Two brass plates, each 0.8 mm thick, carry the spindles of a pressure gauge's movement between them and must stay parallel, with their inner faces 6 mm apart. Two spacers join them permanently through 2 mm holes in each plate, 25.8 mm apart, which makes 400,000 spacers a year. The edge of a swinging gear sector comes within 2.3 mm of one spacer's axis, the dial lies 2.2 mm ahead of the front plate, and the loads are only vibration, handling at assembly and less than 1 N from the gear train.

The spacer's job is to set a distance and hold two plates for good. A headed brass pin with a shoulder at each end does both, and cold heading suits 400,000 a year.

The body is 6 mm long, and its end faces set the gap between the plates. At 3 mm diameter it bears on a ring 0.5 mm wide round each 2 mm hole, which keeps the plates square to it. Its 1.5 mm radius leaves 0.8 mm to the sector's edge.

A 1.9 mm neck, 0.8 mm long, fills each plate's thickness. Its end is staked to a head 2.6 mm in diameter and 0.4 mm high. The pillar is made with plain 1.9 mm ends, about 1.6 mm long, which pass the holes and leave 0.8 mm standing proud to form the head. That saves screws and their threads, and the front head stays well short of the dial, 2.2 mm away.

Both ends are the same, so the pillar can be fitted either way up.

The model, in build123d:

```python
"""Pillar, drawn with both heads staked; it is made with plain ends."""

from build123d import *

PLATE_T = 0.8
PLATE_GAP = 6
PILLAR_HOLE = 2
STAKE_PLAY = 0.1
PILLAR = [(2.6, 0.4), (PILLAR_HOLE - STAKE_PLAY, PLATE_T), (3, PLATE_GAP), (PILLAR_HOLE - STAKE_PLAY, PLATE_T), (2.6, 0.4)]
steps = PILLAR
edge = 0.1

with BuildPart() as piece:
    with BuildSketch(Plane.XZ):
        z = 0
        for diameter, length in steps:
            with Locations((0, z)):
                Rectangle(diameter / 2, length, align=Align.MIN)
            z += length
    revolve(axis=Axis.Z)
    rims = piece.edges().filter_by(GeomType.CIRCLE).sort_by(Axis.Z)
    chamfer([rims[0], rims[-1]], edge)

result = piece.part
```
